Each of the 36 slots in a servo motor's stator needs an insulating lining between the iron and two coil sides wound from 1.0 mm enamelled wire, on a 220 V supply. The slot is 48 mm long. It opens to the bore through a 2 mm mouth at its narrow end, where it is 3.2 mm wide at a radius of 37.2 mm. From there it widens between straight sides to 5.1 mm and closes in a round end at a radius of 51 mm. Coils are pushed in through the mouth by hand, after which a separate channel closes that side, lapping 3 mm down the inside of the lining. Varnish then soaks the whole; the winding is kept below 130 °C. The motor plant uses 720,000 a year.

The lining has to insulate while taking as little as it can from the copper's room. I use 0.25 mm PET film, which suits a winding held below 130 °C. Blanks are die-cut and folded hot over a former of the slot's shape, so they spring neither open nor shut.

The section is a U that follows the iron with 0.02 mm of play, round the bottom and up both sides to the tooth tips. It stays open toward the mouth, because the wires enter there. Its straight sides give the closing channel its 3 mm to lap.

The length is 53 mm, so 2.5 mm stands out at each end. There the wires bend over the sharp edge of the stack, and the cuff keeps them off it.

The model, in CadQuery:

```python
"""Slot liner."""

from math import cos, radians, sin, tan
import cadquery as cq

DRAFT = 1
SHEET = 0.5
SHEETS = 96
STACK = SHEET * SHEETS
SLOTS = 36
TOOTH_W = 3.3
SLOT_FROM = 37.2
SLOT_TO = 48.4
SLOT_PITCH = 360 / SLOTS
FILM = 0.25
FILM_PLAY = 0.02
CUFF = 2.5
LINER_FROM, LINER_INSIDE = SLOT_FROM + FILM_PLAY, FILM_PLAY + FILM


def polar(r, angle):
    return r * cos(radians(angle)), r * sin(radians(angle))


def lean(height, draft=DRAFT):
    """How far a drafted wall of that height leans."""
    return height * tan(radians(draft))


def slot_half_width(x, inset=0.0):
    """Half the width of a stator slot at radius x, between teeth with parallel sides."""
    return lean(x, SLOT_PITCH / 2) - (TOOTH_W / 2 + inset) / cos(radians(SLOT_PITCH / 2))


def slot_end_radius(inset=0.0):
    return SLOT_TO * sin(radians(SLOT_PITCH / 2)) - TOOTH_W / 2 - inset


def slot_sketch(start, inset=0.0):
    """The slot on +x, from radius start to its round end, inset from the iron."""
    radius = slot_end_radius(inset)
    x, y = polar(radius, 90 + SLOT_PITCH / 2)
    return (
        cq.Workplane("XY")
        .moveTo(SLOT_TO + x, y)
        .lineTo(start, slot_half_width(start, inset))
        .lineTo(start, -slot_half_width(start, inset))
        .lineTo(SLOT_TO + x, -y)
        .threePointArc((SLOT_TO + radius, 0), (SLOT_TO + x, y))
        .close()
    )


outer, inner = slot_sketch(LINER_FROM, FILM_PLAY), slot_sketch(LINER_FROM - 1, LINER_INSIDE)
liner = outer.extrude(STACK / 2 + CUFF, both=True).cut(inner.extrude(STACK / 2 + CUFF, both=True))

result = liner
```
